This lower half-housing carries a 37-pin D-sub plug with a 69.3 x 12.5 mm flange and a 57.2 x 10.2 mm body, earths two cable braids and takes 50 N of pull from each cable, in a dry bay, 2,000 a year. Measured back from the plug flange's front face, rivet heads lie at 1.05 mm and locking screws run at ±31.75 mm from the centre, each with a 5 mm collar at 2.5 to 4 mm that presses forward with 700 N, must draw back 4.45 mm and stay captive, and a 3.6 mm shank whose last 9 mm, up to 46 mm, fingers must reach. Two cables at 8.1 mm centres, taped together 9.1 mm thick, are flattened to 3.65 mm below the parting plane by a clamp with M2.5 screws at 30 mm, ±14 mm, and leave through a soft 19.2 x 11.1 mm collar; the cover brings M3 screws at 29 mm, ±24.3 mm, and 1.5 mm pegs at 16 mm, ±27.8 mm, and there is 10 mm below the plane.

The base must conduct, and must carry 700 N on a small collar. Over a 3.05 mm bore the collar has 12.3 mm², so the ear sees 57 MPa: too much for ABS, easy for zinc. Die casting also forms the bosses, ribs and screw channels in one shot, and nickel over copper keeps the contact faces sound.

The half is 7.75 mm deep, with a 1.4 mm floor, 1.0 mm sides and 2 degrees of draft. Each ear has a room for the collar that ends in a 3.8 mm bore, so the screw backs off 4.45 mm and stops. The rear corners are cut back, on a 16 mm radius at the parting plane, to let fingers round the screws' ends.

Two ribs, 4 mm apart, rise to 3.65 mm below the parting plane and bite into the taped cables. Beside them stand the clamp's bosses, tapped M2.5 for 5.3 mm. The cover's screws get 5 mm of M3 thread.

The model, in CadQuery:

```python
"""Hood base, drawn upside down: the parting plane is z = 0 and the floor lies above it, at +Z. The plug flange's front face is x = 0, and -X runs back from it."""

from math import radians, sin, sqrt, tan
import cadquery as cq

CABLE_D = 8.1
SLEEVE_T = 0.7
TAPE_T = 0.5  # braid folded back and wrapped in copper tape
SQUEEZE, BITE = 0.7, 0.2  # a side: a clamp flattens the taped leg and bites into it, by 20% in all
GRIP_R = CABLE_D / 2 + TAPE_T - SQUEEZE - BITE
PLAY = 0.15
LOCK_PITCH = 63.5
SHELL_T = 0.4
EYELET_BORE = 3.05
EYELET_HEAD = 5.0
EYELET_T = 0.25
DRAFT, WALL, SIDE_WALL = 2, 1.4, 1.0
SHUT_DRAFT = 3  # of the hoods' openings, where the core shuts on the cavity
HOOD_W, HOOD_H, HOOD_FRONT, HOOD_REAR = 59.6, 7.75, -2 * SHELL_T - EYELET_T, -46
SHOULDER_AT, SHOULDER_R, SHOULDER_ROUND = (-48, 27.5), 16, 8.1
LIP_W, LIP_X, LIP_Z, EAR_X, EAR_W, EAR_H = 51, 3.5, 5.3, -10, 70.4, 4.2
PANEL_X, PANEL, PANEL_DEPTH = -15, (12.5, 38), 0.3
HOOD_SCREWS, HOOD_SEAT, HOOD_SEAT_D = [(-29, y) for y in (-24.3, 24.3)], 5.0, 6.2
HOOD_PEGS, PEG_D, PEG_L = [(-16, y) for y in (-27.8, 27.8)], 1.5, 1.5
CLAMP_X = -30
CLAMP_PITCH = 28
CLAMP_W = 8
CLAMP_SCREWS, CLAMP_TAP_L, CLAMP_DRILL_L = [(CLAMP_X, y) for y in (-CLAMP_PITCH / 2, CLAMP_PITCH / 2)], 5.3, 6.0
INSERT_T = 0.8
THUMB_D = 3.6
THUMB_PITCH = 0.635
THUMB_TURNS = 7
THUMB_COLLAR_D, THUMB_COLLAR = 5, (-4, -2.5)  # in the ear: it clamps the ear to the flange and keeps the screw


def slab(x0, x1, width, height, draft, edge=0.0, corner=0.0):
    """A drafted block on the parting plane of a hood."""
    outline = cq.Sketch().rect(x1 - x0, width)
    if corner:
        outline = outline.vertices().fillet(corner)
    block = cq.Workplane("XY", origin=((x0 + x1) / 2, 0, 0)).placeSketch(outline).extrude(height, taper=draft)
    if edge:
        block = block.faces(">Z").edges().fillet(edge)
    return block


def posts(places, d, z0, z1, draft):
    """Round bosses, pegs or cores, d across at z0 and narrowing toward z1."""
    return cq.Workplane("XY", origin=(0, 0, z0)).pushPoints(places).circle(d / 2).extrude(z1 - z0, taper=draft)


def channels(pitch, d, x0, x1):
    """Bores for a pair of locking screws, along the parting plane."""
    return cq.Workplane("YZ", origin=(x0, 0, 0)).rarray(pitch, 1, 2, 1).circle(d / 2).extrude(x1 - x0)


def seats(pitch, d, x0, x1):
    """A hood half's share of two round pads, which take the draft off a face that a locking screw clamps."""
    return (
        cq.Workplane("YZ", origin=(x0, 0, 0))
        .moveTo((pitch - d) / 2, 0)
        .threePointArc((pitch / 2, d / 2), ((pitch + d) / 2, 0))
        .close()
        .extrude(x1 - x0)
        .mirror("XZ", union=True)
    )


def shoulders(inset):
    """What is taken off the D-sub hood to leave its two hollow, rounded shoulders."""
    reach = SHOULDER_R + SHOULDER_ROUND
    r = SHOULDER_ROUND - inset
    z = -SHOULDER_ROUND * sin(radians(DRAFT))
    return (
        cq.Workplane("XZ")
        .lineTo(reach - sqrt(r**2 - z**2), 0)
        .threePointArc((reach - r * sqrt(0.5), z + r * sqrt(0.5)), (reach, z + r))
        .lineTo(reach, 2 * HOOD_H)
        .lineTo(0, 2 * HOOD_H)
        .close()
        .revolve(360, (0, 0, 0), (0, 1, 0))
        .rotate((0, 0, 0), (0, 0, 1), 180)
        .translate((*SHOULDER_AT, 0))
        .mirror("XZ", union=True)
    )


def hood_form():
    """The outside of a D-sub hood half."""
    panel = (  # label panel
        cq.Workplane("XY", origin=(PANEL_X, 0, HOOD_H))
        .placeSketch(cq.Sketch().rect(*PANEL).vertices().fillet(1))
        .extrude(-PANEL_DEPTH, taper=20)
    )
    return (
        slab(HOOD_REAR, HOOD_FRONT, HOOD_W, HOOD_H, DRAFT, edge=0.8)
        .union(slab(EAR_X, LIP_X, LIP_W, HOOD_H, DRAFT, edge=0.8, corner=1.5))
        .union(slab(EAR_X, HOOD_FRONT, EAR_W, EAR_H, DRAFT, edge=1.5))
        .union(seats(LOCK_PITCH, EYELET_HEAD, HOOD_FRONT - 1, HOOD_FRONT))  # on the eyelets
        .cut(shoulders(0))
        .union(posts(HOOD_SCREWS, HOOD_SEAT_D, 0, HOOD_SEAT, DRAFT))  # carry the M3 threads' bosses out over the shoulders
        .cut(panel)
        .cut(posts(HOOD_SCREWS, HOOD_SEAT_D, HOOD_H, HOOD_SEAT, DRAFT))
    )


def hood_room():
    """The room in a D-sub hood half. It runs out through the openings and ends in leaning faces, on which the die shuts."""
    ceiling = HOOD_H - WALL

    # screw bosses, filling the corners
    x, y = HOOD_SCREWS[1]
    bosses = (
        cq.Workplane("XY", origin=(x - 2, y + 2, ceiling))
        .placeSketch(cq.Sketch().rect(12.2, 12.2).vertices().fillet(4.1))
        .extrude(-ceiling, taper=DRAFT)
        .mirror("XZ", union=True)
    )

    # two biting ribs for the clamp
    rib_h = ceiling - GRIP_R
    lean = rib_h * tan(radians(DRAFT))
    outline = [(-CLAMP_W / 2, 1), (-CLAMP_W / 2, 0)]
    for x in (-CLAMP_W / 4, CLAMP_W / 4):
        outline += [
            (x - WALL / 2, 0),
            (x - WALL / 2 + lean, -rib_h),
            (x + WALL / 2 - lean, -rib_h),
            (x + WALL / 2, 0),
        ]
    outline += [(CLAMP_W / 2, 0), (CLAMP_W / 2, 1), (-CLAMP_W / 2, 1)]
    profile = cq.Sketch().polygon(outline).vertices(cq.selectors.BoxSelector((-3, -10, -1), (3, 10, 1))).fillet(0.4)
    ribs = (
        cq.Workplane("XZ", origin=(CLAMP_X, 0, ceiling))
        .placeSketch(profile)
        .extrude(CLAMP_PITCH / 2, both=True)
    )

    # cable entry
    entry_d = CABLE_D + 2 * (SLEEVE_T + INSERT_T)
    entry = cq.Workplane("YZ", origin=(HOOD_REAR - 1, 0, 0)).slot2D(CABLE_D + entry_d, entry_d).extrude(WALL + 2)

    return (
        slab(HOOD_REAR + WALL, 0.4, HOOD_W - 2 * SIDE_WALL, ceiling, SHUT_DRAFT, edge=0.4)
        .cut(shoulders(WALL))
        .cut(bosses)
        .cut(posts(HOOD_PEGS, 3.8, ceiling, 0, DRAFT))
        .cut(posts(CLAMP_SCREWS, 5.8, ceiling, 0, DRAFT))
        .cut(ribs)
        .union(slab(HOOD_FRONT - 1, LIP_X + 1, LIP_W + 2, LIP_Z, SHUT_DRAFT))  # under the lip
        .union(entry)
        .intersect(slab(HOOD_REAR - 0.5, LIP_X + 2, HOOD_W, HOOD_H, SHUT_DRAFT))
    )


stop = THUMB_COLLAR[0] - THUMB_TURNS * THUMB_PITCH
result = (
    hood_form()
    .cut(hood_room())
    .cut(channels(LOCK_PITCH, THUMB_D + 0.2, EAR_X, stop))
    .cut(channels(LOCK_PITCH, THUMB_COLLAR_D + 0.2, stop, THUMB_COLLAR[1]))
    .cut(slab(stop, THUMB_COLLAR[1], LOCK_PITCH, THUMB_D / 2, 0))  # the collars' rooms open inward
    .cut(channels(LOCK_PITCH, EYELET_BORE, THUMB_COLLAR[1], 0))
    .cut(posts(HOOD_SCREWS, 3, 0, HOOD_SEAT, 0))  # M3
    .cut(posts(CLAMP_SCREWS, 2.5, 0, CLAMP_TAP_L, 0))  # M2.5
    .cut(posts(CLAMP_SCREWS, 2.05, 0, CLAMP_DRILL_L, 0))
    .cut(posts(HOOD_PEGS, PEG_D + PLAY, 0, PEG_L + 0.3, DRAFT))
)
```
